- Finger lever of an over-centre latch on a cabinet's side; 6,000 a year.
- Datum: its pin, 2.5 mm thick, 9 mm out from the cabinet's side. The pin turns in a fixed base 22 mm wide.
- It carries a 2.5 mm rivet on which a hook turns. When shut, the rivet is 11.3 mm behind the pin and 4.1 mm nearer the cabinet, where it lands on the base.
- The hook pulls the rivet forward along the cabinet's side: 45 N shut, 55 N at most in closing, 110 N if this latch works alone.
- The hook's flanges are 25.6 mm apart, and swing past the lever's sides. Its web ends 4.4 mm ahead of the pin.
- The lever opens by 100°, and must stop there on the base's front edges, which lie 3.5 mm nearer the cabinet than the pin, from 3.2 to 12 mm ahead of it.
- One finger works it, with 20 N at most.
- Wiped with water.

The lever fits around the base and inside the hook, so it is a channel: 25 mm wide outside and 22.6 mm inside, with 0.3 mm of play on every side. Stamped from 1.2 mm stainless steel 304, it needs no plating.

- The rivet is 12 mm from the pin. When shut, the pull passes 4 mm inside the pin and holds the lever down.
- A tab 20 mm wide, bent out by 45°, puts the finger 27 mm from the pin: 45 x 4 / 27 = 6.7 N to open, plus friction.
- The nose ends 3.5 mm ahead of the pin. After 100° its web stands on the base's front edges, which is the stop.
- The pin's holes are countersunk to 3.7 mm, so that its ends can be set flush and the hook swings past them.
- At 110 N, each rivet hole bears 55 / (2.5 x 1.2) = 18 MPa.
- The pin's holes are drilled after bending, so that they line up.

The part in OpenSCAD (millimetres):

```openscad
// Latch lever. Origin on its pin, x along the web toward the tab, z away from the cabinet.
// Drawn with its web level; when shut, its tab end is tilted by LEVER_TILT toward the cabinet.

$fn = 96;
eps = 0.01;

SHEET = 1.2;
BEND_R = 1.2;
BEND_OUT = SHEET + BEND_R;
LEVER_W = 25;
CRANK = 12;
PAST_CENTRE = 20;
LATCH_PIN = 2.5;
PIN_HEAD = 3.7;
LATCH_HOLE = 2.7;
LEVER_TOP = 5.5;
LEVER_X = [-3.5, 20.5];
LEVER_TILT = 10;
LEVER_SIDE = [[LEVER_X[0], -3.5, 3], [CRANK + 2, -6.3, 3.5], [LEVER_X[1], 1, 1.5]];  // x, z, corner radius
LEVER_RIVET = [CRANK * cos(PAST_CENTRE - LEVER_TILT), -CRANK * sin(PAST_CENTRE - LEVER_TILT)];
TAB_W = 20;
TAB_X = 21.5;
TAB_L = 8;
TAB_ANGLE = 45;
TAB_R = 4;

function unit(v) = v / norm(v);

// Centre of the radius r that rounds corner p between its neighbours a and b
function round_centre(a, p, b, r) =
    let (u = unit(a - p), v = unit(b - p))
    p + (u + v) * r / abs(cross(u, v));

module rounded_rectangle(size, r) {
    offset(r = r) offset(delta = -r) square(size, center = true);
}

// Sheet bent to a U: its web's outer face at z = web, its flanges cut to the side view, with holes [x, z, d].
module make_channel(width, web, side, holes) {
    last = len(side) - 1;
    corners = [
        [side[0][0], web],
        for (p = side) [p[0], p[1]],
        [side[last][0], web]
    ];
    intersection() {
        rotate([90, 0, 90])
            linear_extrude(4 * width, center = true)
                translate([0, web - width])
                    difference() {
                        rounded_rectangle([width, 2 * width], BEND_OUT);
                        rounded_rectangle([width - 2 * SHEET, 2 * (width - SHEET)], BEND_R);
                    }
        rotate([90, 0, 0])
            linear_extrude(2 * width, center = true)
                difference() {
                    hull() {
                        translate([side[0][0], web - SHEET])
                            square([side[last][0] - side[0][0], 2 * SHEET]);
                        for (i = [0 : last])
                            translate(round_centre(corners[i], corners[i + 1], corners[i + 2], side[i][2]))
                                circle(side[i][2]);
                    }
                    for (h = holes)
                        translate([h[0], h[1]]) circle(d = h[2]);
                }
    }
}

// Point on the bend, or past its end by the length l
function bend_point(r, a, l = 0) = r * [sin(a), -cos(a)] + l * [cos(a), sin(a)];

// Finger tab, bent up from the end of the web
module tab() {
    step = TAB_ANGLE / 12;
    start = LEVER_X[1] - SHEET - TAB_X;
    translate([TAB_X, 0, LEVER_TOP + BEND_R])
        intersection() {
            rotate([90, 0, 0])
                linear_extrude(TAB_W + 2, center = true)
                    polygon([
                        [start, -BEND_OUT],
                        for (i = [0 : 12]) bend_point(BEND_OUT, i * step),
                        bend_point(BEND_OUT, TAB_ANGLE, TAB_L + 1),
                        bend_point(BEND_R, TAB_ANGLE, TAB_L + 1),
                        for (i = [12 : -1 : 0]) bend_point(BEND_R, i * step),
                        [start, -BEND_R]
                    ]);
            // Outline with its rounded corners, square to the tab
            rotate([0, -TAB_ANGLE, 0])
                linear_extrude(4 * BEND_OUT, center = true)
                    hull() {
                        translate([-TAB_L, -TAB_W / 2]) square([TAB_L, TAB_W]);
                        for (s = [-1, 1])
                            translate([TAB_L - TAB_R, s * (TAB_W / 2 - TAB_R)]) circle(TAB_R);
                    }
        }
}

// Countersunk hole down from z = 0
module pin_hole() {
    translate([0, 0, -2 * SHEET])
        cylinder(d = LATCH_PIN, h = 2 * SHEET + eps);
    translate([0, 0, -PIN_HEAD / 2])
        cylinder(r1 = 0, r2 = PIN_HEAD / 2 + eps, h = PIN_HEAD / 2 + eps);
}

difference() {
    union() {
        tab();
        make_channel(LEVER_W, LEVER_TOP, LEVER_SIDE, [[LEVER_RIVET[0], LEVER_RIVET[1], LATCH_HOLE]]);
    }
    for (s = [-1, 1])
        translate([0, s * LEVER_W / 2, 0]) rotate([-90 * s, 0, 0]) pin_hole();
}
```
